This part closes the front of a servo motor, carries its front bearing and bolts it to a machine; 3,000 are needed a year. Measured from the mounting face, it has a 73.03 mm pilot standing 1.52 forward, four M5 screws on a 98.43 circle, and a 30 x 5 shaft seal from 1.5 in front to 3.5 behind. A steel bearing ring, 41 across with a groove 39.4 across and 3 wide, lies from 3.5 to 20.5 behind and brings 1,220 N of radial load. At 21.5 the stator stack begins, with an 80 mm register 2.5 deep. The stack is 85.9 square, with each corner cut back to 29.3 from both centre lines, which leaves a lobe on either side of the cut; the bell follows this outline behind its flange. Four M4 bolts run through at (23.5, 37) and every quarter turn, their heads below the face, and a 4 mm pin enters 7 mm at (23.5, -37). Coil ends fill a ring from 51 to 73.2 across, back from 9.5. Oil and hose water reach the outside.

The bearing ring has to stay put and run true with pilot and register, hot or cold. I die-cast the bell in A380 round the ring, so that metal fills its groove and locks it. Pilot, seal bore and spigot are then turned true to the bearing seat.

A 47 mm boss leaves 3 mm of aluminium round the ring. The flange is 11.5 thick. The bolt heads sink 5 mm into it, with 16.5 of metal under them down to the joint. Inside it a floor 5 mm thick with the pilot, and a coil room 77 across at the mouth, keep over 1 mm from the coil ends. The spigot is 79.96 across and 2.3 high, so it locates in the register without touching bottom. Three lobes that hold neither bolt nor pin are cored out from the rear, 6 mm across. The pin's lobe is cored from the front, which keeps solid metal round the pin.

The model, in CadQuery:

```python
"""Front bell."""

from math import radians, sqrt, tan
import cadquery as cq

PILOT_D, PILOT_H = 73.03, 1.52
BOLT_CIRCLE, MOUNT_HOLE_D = 98.43, 5.55
MOUNT_PITCH = BOLT_CIRCLE / sqrt(2)
MOUNT_HOLES = [(x * MOUNT_PITCH / 2, y * MOUNT_PITCH / 2) for x, y in ((1, 1), (-1, 1), (-1, -1), (1, -1))]
LEAD_IN, EDGE_BREAK = 0.5, 0.3
STOCK = 0.5
DRAFT = 0.8
CORE_DRAFT = 1.5
PIN_DRAFT = 2
WALL, CAST_R, PIN_TIP_R = 4, 1.5, 0.8
M4 = 4
CLEARANCE = {M4: 4.5}
DRILL_POINT = 0.3
BODY = 85.9
RELIEF, RELIEF_R, LOBE_R = 29.3, 5.5, 4
TIE_OUT, TIE_SIDE = 37, 23.5
TIE_HOLES = [(TIE_SIDE, TIE_OUT), (-TIE_OUT, TIE_SIDE), (-TIE_SIDE, -TIE_OUT), (TIE_OUT, -TIE_SIDE)]
OTHER_LOBES = [(x, -y) for x, y in TIE_HOLES]
PIN_LOBE, FREE_LOBES, LOBE_CORE_D = OTHER_LOBES[0], OTHER_LOBES[1:], 6  # the free ones are cored out from the joint face at the rear
SPRING_PIN_D = 4
SPRING_PIN_IN = 7
TIE_SEAT = 5
TIE_SEAT_D = 8
SPIGOT_D = 79.96
SPIGOT_H = 2.3
COIL_ROOM_D = 77
BELL_L = 21.5
FLANGE_T, FLANGE_R = 11.5, 5
BELL_FLOOR, BELL_BOSS_D = 3.5, 47
SEAL_D = 30
INSERT_D = 41
INSERT_L = 17
INSERT_CHAMFER = 1
ANCHOR_D, ANCHOR_W, ANCHOR_Z = 39.4, 3, 5


def level(z):
    return cq.Workplane("XY", origin=(0, 0, z))


def revolved(corners):
    """A solid of revolution about Z, from (diameter, z) corners."""
    points = [(d / 2, z) for d, z in corners]
    return cq.Workplane("XZ").polyline(points).close().revolve(360, (0, 0), (0, 1))


def spring_pin_hole():
    """A blind drilled hole along -Z, with its lead-in; the pin is pressed down to the drill's cone."""
    d, depth = SPRING_PIN_D, SPRING_PIN_IN
    return revolved([(0, 0), (0, -depth - DRILL_POINT * d), (d, -depth), (d, -EDGE_BREAK), (d + 2 * EDGE_BREAK, 0)])


def body_outline():
    """The square with relieved corners, each between its two lobes."""
    half, relief = BODY / 2, RELIEF
    points = [(half, -relief), (half, relief), (relief, relief), (relief, half),
              (-relief, half), (-relief, relief), (-half, relief), (-half, -relief),
              (-relief, -relief), (-relief, -half), (relief, -half), (relief, -relief)]
    inner = cq.selectors.BoxSelector((-relief - 1, -relief - 1, -1), (relief + 1, relief + 1, 1))
    return (
        cq.Sketch()
        .face(cq.Wire.makePolygon([cq.Vector(x, y, 0) for x, y in points], close=True))
        .vertices(">X or <X or >Y or <Y")
        .fillet(LOBE_R)
        .reset()
        .vertices(inner)
        .fillet(RELIEF_R)
        .reset()
    )


def core_pin(d, start, end):
    """A drafted pin of a die, with a rounded tip."""
    length = abs(end - start)
    pin = cq.Solid.makeCone(d / 2, d / 2 - length * tan(radians(PIN_DRAFT)), length,
                            cq.Vector(0, 0, start), cq.Vector(0, 0, end - start))
    return cq.Workplane(obj=pin).edges(">Z" if end > start else "<Z").fillet(PIN_TIP_R)


def coil_room():
    """The room for the coil ends, around the boss and open to the rear."""
    boss_end, mouth = BELL_FLOOR + INSERT_L, BELL_L + WALL
    lean = 2 * INSERT_L * tan(radians(CORE_DRAFT))
    return (
        revolved([(0, boss_end), (BELL_BOSS_D, boss_end), (BELL_BOSS_D + lean, BELL_FLOOR),
                  (COIL_ROOM_D - 1.5 * lean, BELL_FLOOR), (COIL_ROOM_D, mouth), (0, mouth)])
        .edges("%CIRCLE and (not >Z)")
        .fillet(CAST_R)
    )


def insert_blank():
    """The outside of the bearing insert, with the groove that anchors it in the casting."""
    groove = level(ANCHOR_Z).circle(INSERT_D / 2).circle(ANCHOR_D / 2).extrude(ANCHOR_W)
    return level(0).circle(INSERT_D / 2).extrude(INSERT_L).edges("<Z").chamfer(INSERT_CHAMFER).cut(groove)


# The outside, parted at the back of the flange
flange = (
    level(0)
    .placeSketch(cq.Sketch().rect(BODY, BODY).vertices().fillet(FLANGE_R).reset())
    .extrude(FLANGE_T, taper=DRAFT)
    .rotate((0, 0, 0), (1, 0, 0), 180)
    .translate((0, 0, FLANGE_T))
)
body = level(FLANGE_T).placeSketch(body_outline()).extrude(BELL_L - FLANGE_T, taper=DRAFT)
pilot = level(-PILOT_H).circle(PILOT_D / 2).extrude(PILOT_H).edges("<Z").chamfer(EDGE_BREAK)
spigot = level(BELL_L).circle(SPIGOT_D / 2).extrude(SPIGOT_H).edges(">Z").chamfer(EDGE_BREAK)
bell = flange.union(body).union(pilot).union(spigot)

# The coil room, the bearing insert and the seal bore
bell = bell.cut(coil_room()).cut(insert_blank().translate((0, 0, BELL_FLOOR)))
bell = bell.cut(revolved([(0, -PILOT_H), (SEAL_D + 2 * LEAD_IN, -PILOT_H), (SEAL_D, LEAD_IN - PILOT_H),
                          (SEAL_D, BELL_FLOOR), (0, BELL_FLOOR)]))

# The cored lobes
bell = bell.cut(core_pin(LOBE_CORE_D, -2 * STOCK, FLANGE_T - 2).translate((*PIN_LOBE, 0)))
free_pin = core_pin(LOBE_CORE_D, BELL_L + 2 * STOCK, BELL_FLOOR)
for x, y in FREE_LOBES:
    bell = bell.cut(free_pin.translate((x, y, 0)))

# The drilled holes
bell = (
    bell
    .cut(level(0).pushPoints(MOUNT_HOLES).circle(MOUNT_HOLE_D / 2).extrude(FLANGE_T))
    .cut(level(0).pushPoints(TIE_HOLES).circle(CLEARANCE[M4] / 2).extrude(BELL_L))
    .cut(level(0).pushPoints(TIE_HOLES).circle(TIE_SEAT_D / 2).extrude(TIE_SEAT))
    .cut(spring_pin_hole().translate((*PIN_LOBE, BELL_L)))
)

result = bell
```
